This is the upper spine of a waiter robot. It stands on a plate at the waist and carries shoulders, head and a loaded tray held out in front. A full tray bends it forward with about 52 N m, and with 101 N m when someone presses on the tray's front edge; the tray's middle is 330 mm ahead of the spine.

Heights are from the top of the waist plate:
- The waist plate is held by four M6 cap screws on 60 × 64 mm (across × fore and aft), with 10 mm heads that a key must reach from above.
- The underside of the top plate, 52 mm square, is at 354 mm.
- A strap for the body shells is joined to the rear at 263 mm; its front face lies 20 mm behind the spine's axis.
- Two 3 mm cables enter from behind at 135 mm, through a stock grommet for a 22 mm hole, and leave through the top.

All three neighbours are steel. Dry interior, 150 a year.

Bending rules here, and cables must run inside, so a closed tube suits. I take 40 × 40 × 2 mm box section in S235, sawn to 354 mm. Its flat rear puts the strap at the required 20 mm, and it welds readily to the steel plates at both ends.

The M6 heads stand off the tube's corners: they begin 25 mm from the axis across, and 27 mm fore and aft. The tube's faces at 20 mm leave 12 mm between corner and head for the weld and the key.

The only cut is the 22 mm grommet hole, through the rear wall alone. It leaves a section modulus of about 2,170 mm³, so 101 N m gives 47 MPa, a fifth of yield. Stiffness is good too: under a full tray the tube tilts by about 0.0013 over its length, which lowers the tray by 0.4 mm. After welding it is powder coated.

The model, in build123d:

```python
"""Column. Heights count from the floor: the top of the waist plate lies at z = 665. The robot faces -y."""

from build123d import *

SKIRT_TOP = 646
SEAL_T = 10
BAND_T = 12
BAND_Z = SKIRT_TOP + SEAL_T
SHOULDER_Z = 1040
THICK = 6
COLUMN = 40
COLUMN_WALL = 2
CROSSBAR = 30
WAIST_PLATE_Z = BAND_Z + (BAND_T - THICK) / 2
COLUMN_TOP = SHOULDER_Z - CROSSBAR / 2 - THICK
LOOM_IN_Z, GROMMET_D = 800, 22


def rod(d, start, way, length):
    return Solid.make_cylinder(d / 2, length, Plane(start, z_dir=way))


def box_tube(side, length):
    with BuildPart(mode=Mode.PRIVATE) as tube:
        with BuildSketch():
            RectangleRounded(side, side, 2 * COLUMN_WALL)
            RectangleRounded(side - 2 * COLUMN_WALL, side - 2 * COLUMN_WALL, COLUMN_WALL, mode=Mode.SUBTRACT)
        extrude(amount=length)
    return tube.part


COLUMN_Z = WAIST_PLATE_Z + THICK

with BuildPart() as column:
    add(box_tube(COLUMN, COLUMN_TOP - COLUMN_Z).moved(Pos(0, 0, COLUMN_Z)))
    add(rod(GROMMET_D, (0, 0, LOOM_IN_Z), (0, 1, 0), COLUMN), mode=Mode.SUBTRACT)

result = column.part
```
